Carries one of the track rollers under the carriage of a linear axis, and sets how hard that roller presses on its guide shaft. Heights count up from the roller's lower face.
- Roller: 12 mm bore, 15.9 mm wide, inner ring 17 mm across. A washer 22 mm across and 2 mm thick lies on top of it.
- Carriage: seat at 17.9 mm, with a 10 mm hole going on up to 25.4 mm. There an M6 screw, 10 mm long under its head, comes down from above, tightened to 10 N·m. An M4 lock screw presses from the side at 21.6 mm.
- The roller must shift at least 0.4 mm each way, set from below with an ordinary spanner. The carriage's skirt ends 5 mm below the roller.
- Worst load: 525 N down on the roller, acting 20.65 mm from its axis, with 1,760 N across it.
- We need 600 a year.

Turning the stud has to move the roller, so journal and shank stand on two axes, 0.5 mm apart. Half a turn shifts the roller by 1 mm in all. The 9.98 mm shank still lies wholly within the 11.98 mm journal, so it can be turned from one bar on two centres.

The journal ends at 17.5 mm, 0.4 mm short of the seat, so the screw squeezes roller and washer and not a shoulder. The shank ends at 25 mm for the same reason. About 9.5 mm of the M6 screw engages, and at 10 N·m it clamps with some 8.3 kN. The load tips the joint with about 28 N·m, which is just where it begins to open, so it needs a test. 42CrMo4 gives the thread its strength.

Under the roller a 16.5 mm nose touches the inner ring only. The 17 mm hexagon below it is 10 mm high and stands about 5 mm out of the skirt, where an open spanner reaches it.

CAD program (CadQuery, mm):

```python
"""Eccentric stud. Turned by its hexagon until the play is gone, then held by the screw above and the lock screw."""

import math
import cadquery as cq

LEAD = 0.5  # lead-in chamfer of bores and shaft ends
PITCH = {4: 0.7, 5: 0.8, 6: 1, 8: 1.25}  # ISO 261 coarse threads
ROLLER_BORE = 12
WASHER_NOSE = 16.5
WASHER_STEP = 0.5
STUD_BORE = 10
STUD_AF = 17
STUD_PLAY = 0.02
STUD_LEAD = 0.4
ECCENTRIC, ECCENTRIC_HEAD = 0.5, 10  # its hexagon stands below the skirt, for an open spanner
STUD_JOURNAL, STUD_L = 17.5, 25  # heights above the head
STUD_THREAD = 11.5


def half_section(points):
    """The half section (r, z) of a round piece."""
    return cq.Workplane("XZ").polyline(points).close()


def blind_hole(d, depth, point=140):
    """The room of a tapped hole that goes down from z = 0, over its drilled hole."""
    drill = d - PITCH[d]
    drilled = depth + 2 * PITCH[d]
    tip = drilled + drill / 2 / math.tan(math.radians(point / 2))
    return half_section([
        (0, 0), (d / 2, 0), (d / 2, -depth), (drill / 2, -depth), (drill / 2, -drilled), (0, -tip),
    ]).revolve(360, (0, 0, 0), (0, 1, 0))


offset = ECCENTRIC
head = ECCENTRIC_HEAD

journal, shank = (ROLLER_BORE - STUD_PLAY) / 2, (STUD_BORE - STUD_PLAY) / 2

hexagon = (
    cq.Workplane("XY", origin=(0, 0, -WASHER_STEP))
    .polygon(6, STUD_AF / math.cos(math.radians(30)))
    .extrude(-head)
)
turned = half_section([
    (0, -WASHER_STEP), (WASHER_NOSE / 2, -WASHER_STEP), (WASHER_NOSE / 2, 0), (journal, 0),
    (journal, STUD_JOURNAL - STUD_LEAD), (journal - STUD_LEAD, STUD_JOURNAL), (0, STUD_JOURNAL),
]).revolve(360, (0, 0, 0), (0, 1, 0))
eccentric = (
    cq.Workplane("XY", origin=(offset, 0, STUD_JOURNAL))
    .circle(shank)
    .extrude(STUD_L - STUD_JOURNAL)
    .faces(">Z")
    .edges()
    .chamfer(LEAD)
)

result = (
    hexagon
    .union(turned)
    .union(eccentric)
    .cut(blind_hole(6, STUD_THREAD).translate((offset, 0, STUD_L)))
)
```
